Needed eight times a year: a spring that swings a 2 g satellite door open through 110 degrees once its tie is cut, after up to six months shut, and still presses at the end so that the door cannot drift back. The door turns on a 1.95 mm pin and has a slot 2.4 mm high round it for the spring. With the door shut, its inner face and the housing's lie in one plane, 1.7 mm from the pin's axis; the door's solid part begins 3.5 mm to one side of the axis, and the housing 4.6 mm to the other.

The slot round the pin suits a torsion spring. I wind it from 0.3 mm stainless spring wire; with the door shut it has six turns at 0.32 mm pitch. That makes 2.2 mm of height in the 2.4 mm slot.

The coil's mean radius is 1.55 mm, so its outside just reaches the plane of the two faces. Both legs then leave the coil straight along that plane, in opposite directions, and need no further bends. At 7 mm they reach 3.5 mm onto the door and 2.4 mm onto the housing.

The rate is E d⁴ / (64 D n) = 193,000 x 0.0081 / (64 x 3.1 x 6) = 1.3 N mm per radian. I leave 20 degrees of wind with the door open, which gives 0.5 N mm there and 3 N mm shut. The program draws the spring under its full 130 degrees of wind, so it must not be wound to that shape: free, it has 5.64 turns of 3.3 mm mean diameter, and 50 degrees between its legs. The wire then carries about 1,130 MPa in bending, which calls for hard-drawn spring wire; how much it relaxes in six months is to be tested.

The part in build123d (millimetres):

```python
"""Door spring. Torsion spring as it sits with the door shut: the upper leg on the housing, the lower one on the door."""

from build123d import *

DOOR_T = 1.5
KNUCKLE = 3.2
TORSION_WIRE = 0.3
TORSION_TURNS = 6
TORSION_PITCH = 0.32
TORSION_LEG = 7
TORSION_R = KNUCKLE - DOOR_T - TORSION_WIRE / 2

rise = TORSION_TURNS * TORSION_PITCH
with BuildPart() as part:
    with BuildLine() as wire:
        coil = Helix(TORSION_PITCH, rise, TORSION_R, center=(0, 0, -rise / 2))
    with BuildSketch(Plane(coil @ 0, z_dir=coil % 0)):
        Circle(TORSION_WIRE / 2)
    sweep(path=wire.wire(), is_frenet=True)
    for end in part.faces().filter_by(GeomType.PLANE):
        extrude(end, TORSION_LEG)

result = part.part
```
